This closure seals the filling neck on a bioreactor's lid and comes off by hand. Measured up from the neck's shoulder, which is 32 mm across, there is an M20 × 1.5 male thread for 10 mm, then a plain nose of 17.8 mm diameter that ends at 15.9 mm; an O-ring of 20 × 3 mm lies on the shoulder and should be squeezed to 2.4 mm, no further. On top, in the middle, it carries an inoculation nipple with a spigot 5.9 mm in diameter and 5.5 mm long under a 9 mm shoulder. A user turns it with about 0.6 N m, hoses leave a radius of 25 mm free round the axis, steam reaches 121 °C, and the yearly number is 150.

The squeeze should not depend on the user's hand, so the cap stops on metal. Its inner ceiling is 13.5 mm above its lower face. It lands on the neck's rim when that face is 15.9 − 13.5 = 2.4 mm above the shoulder, which is a squeeze of 20%.

It is turned from 316L, as it faces the culture and the steam. The thread runs 10.5 mm deep, and a narrower bore continues to the ceiling round the plain nose.

The body is 27 mm across and 19 mm high, knurled near the top. At 0.6 N m the fingers push with 600 / 13.5 = 44 N. A 38 mm flange, 3 mm thick, covers the O-ring and the neck's shoulder and stays inside the free radius.

The roof is 5.5 mm thick with a 6 mm hole, so the nipple's spigot ends level with the ceiling and is welded from outside.

The model, in build123d:

```python
"""Filling cap. z = 0 is its lower face, 2.4 mm above the neck's shoulder when screwed home.

The body is knurled near the top on the lathe, and drawn plain here.
"""

from build123d import *

NECK_THREAD = (20, 1.5)
CAP_D = 27
CAP_H = 19
CAP_TAPPED = 10.5
CAP_DEEP = 13.5
RISER_D = 6
DOWN = (Align.CENTER, Align.CENTER, Align.MAX)
CUT, FLIP = Mode.SUBTRACT, Rot(180, 0, 0)


def turned(*corners, mode=Mode.ADD):
    """Revolves a profile of (diameter, z) corners about z; a third number chamfers that corner."""
    spots, points = [Vector(c[0] / 2, c[1]) for c in corners], []
    for k, (spot, corner) in enumerate(zip(spots, corners)):
        neighbours = spots[k - 1], spots[(k + 1) % len(spots)]
        points += [spot + (n - spot).normalized() * corner[2] for n in neighbours] if corner[2:] else [spot]
    revolve(Plane.XZ * Face(Wire.make_polygon(points)), Axis.Z, mode=mode)


def drilled(places, d, depth):
    """Holes that run down from each place."""
    with Locations(*places):
        Cylinder(d / 2, depth, align=DOWN, mode=CUT)


with BuildPart() as cap:
    turned((RISER_D, 0), (38, 0, 0.5), (38, 3, 0.5), (CAP_D, 3), (CAP_D, CAP_H, 0.6), (RISER_D, CAP_H))
    drilled([FLIP], NECK_THREAD[0], CAP_TAPPED)
    drilled([FLIP], NECK_THREAD[0] - NECK_THREAD[1], CAP_DEEP)

result = cap.part
```
